The dirt basket of a pool robot stands over the suction throat and is lifted out to be emptied.

Datum: throat centre, level of the hard rests.
- Throat: 29 x 145 mm outside, ends 5.6 mm up. Dirt must not fall back when the pump stops; a silicone flap with three 4 mm plugs, made for a 2.2 mm wall, does this. Plugs: 10 mm behind centre, at 0 and 48 mm each side.
- Soft foam gasket round the throat: 46 x 162 mm outside, 2 mm above the rests until the basket's floor squeezes it level with them. It keeps dirty water from slipping out between throat and basket.
- Collar that the basket must fill closely: 141.4 x 171.4 mm inside, corners 30 mm, 125 mm up, centred 24 mm behind the throat, narrowing downward by 1° a side.
- Basket lid: lands 164.6 mm up. Its two hooks, 18 mm wide, spring outward at the middle of the left and right walls, catch 147.4 mm up, and are freed by a finger from outside.
- Polypropylene cloth, 100 micron, is welded inside all four walls.

Hold 2.8 L. Lifted undrained: 40 N. At most four side actions. 20,000 a year.

The cloth is polypropylene and is welded on, so the basket is PP too, injection moulded with 2.4 mm walls. The walls taper by 1° like the collar, which leaves 0.4 mm all round at every height and lets the basket lift free at once.

A chimney rises from the floor over the throat to 58.6 mm. The flap closes its top, so dirt settles round it and can't run back. The chimney's roof is 2.2 mm thick to suit the plugs. About 3.2 L remains for dirt.

Each wall has six windows, 32 mm high, with 6 mm bars between them to support the cloth. Together they open about 310 cm². Four slides form them, one a wall, which is all that's allowed.

The same slides form the two slots for the lid's hooks, 20 x 17 mm, large enough for a fingertip. Each slot carries 20 N when the basket is lifted full, with 17 mm of wall above it.

CAD program (CadQuery, mm):

```python
"""Basket. X points forward, Z up; the brief's datum lies at x = 55, y = 0, z = 21.4."""

import math
import cadquery as cq

DRAFT = 0.6
PLUG_D = 4
INTAKE_X = 55
INTAKE_W = 24
INTAKE_L = 140
INTAKE_R = 5
BASKET_X, BASKET_Y, BASKET_Z, BASKET_R, BASKET_WALL, BASKET_DRAFT = (-40, 102), 86, (21.4, 186), 30, 2.4, 1
MESH_Z = (30, 138)
MESH_LAP = 4
CHIMNEY_Z = 80
FLAP_PLUGS = [-48, 0, 48]
CATCH_SLOT = (152, 169)
CATCH_W = 18

LENGTH, WIDTH, CENTRE = BASKET_X[1] - BASKET_X[0], 2 * BASKET_Y, sum(BASKET_X) / 2


def lean(height, angle=DRAFT):
    return abs(height) * math.tan(math.radians(angle))


def basket_body(wall=0):
    """Drawn at the rim and narrowing downwards."""
    rim = cq.Plane(origin=(CENTRE, 0, BASKET_Z[1]), xDir=(1, 0, 0), normal=(0, 0, -1))
    return (
        cq.Workplane(rim)
        .rect(LENGTH - 2 * BASKET_R, WIDTH - 2 * BASKET_R)
        .offset2D(BASKET_R - wall)
        .extrude(BASKET_Z[1] - BASKET_Z[0] - wall, taper=BASKET_DRAFT)
    )


def basket_windows(turn, reach, span):
    """The openings of one wall, drawn on its inner face at mid height, with z inward and y up."""
    middle = sum(MESH_Z) / 2
    inset = BASKET_WALL + lean(BASKET_Z[1] - middle, BASKET_DRAFT)
    depth = BASKET_WALL + 1
    wide = (span - 2 * BASKET_R - 2 * MESH_LAP - 6) / 2
    high = (MESH_Z[1] - MESH_Z[0] - 12) / 3
    return (
        cq.Workplane("XY", origin=(CENTRE, 0, middle))
        .transformed(rotate=(0, 0, turn))
        .transformed(offset=(0, reach / 2 - inset, 0), rotate=(90 - BASKET_DRAFT, 0, 0))
        .workplane(offset=-depth)
        .rarray(wide + 6, high + 6, 2, 3)
        .rect(wide - 6, high - 6)
        .offset2D(3)
        .extrude(depth + 0.2, taper=4)
    )


def chimney(wall=0):
    return (
        cq.Workplane("XY", origin=(INTAKE_X, 0, BASKET_Z[0]))
        .rect(INTAKE_W - 2 * INTAKE_R, INTAKE_L - 2 * INTAKE_R)
        .offset2D(INTAKE_R + 3.2 + wall)
        .extrude(CHIMNEY_Z - 2.2 + wall - BASKET_Z[0], taper=DRAFT)
    )


def flap_plugs():
    return [(INTAKE_X - INTAKE_W / 2 + 2, y) for y in FLAP_PLUGS]


def catch_slots():
    """The windows in which a finger presses the lid's buttons."""
    return (
        cq.Workplane("XY", origin=(CENTRE, 0, sum(CATCH_SLOT) / 2))
        .box(CATCH_W + 2, WIDTH + 2, CATCH_SLOT[1] - CATCH_SLOT[0])
        .edges("|Y")
        .fillet(1)
    )


chimney_mouth = (
    cq.Workplane("XY", origin=(INTAKE_X + 4, 0, CHIMNEY_Z - 3))
    .rect(INTAKE_W - 4, INTAKE_L - 4)
    .extrude(3)
    .edges("|Z")
    .fillet(4)
)
plug_holes = (
    cq.Workplane("XY", origin=(0, 0, CHIMNEY_Z - 3))
    .pushPoints(flap_plugs())
    .circle(PLUG_D / 2)
    .extrude(3)
)

basket = (
    basket_body()
    .cut(basket_body(BASKET_WALL))
    .union(chimney(2.2))
    .cut(chimney())
    .cut(chimney_mouth)
    .cut(plug_holes)
    .cut(catch_slots())
)
for turn, reach, span in ((0, WIDTH, LENGTH), (180, WIDTH, LENGTH), (90, LENGTH, WIDTH), (270, LENGTH, WIDTH)):
    basket = basket.cut(basket_windows(turn, reach, span))

result = basket
```
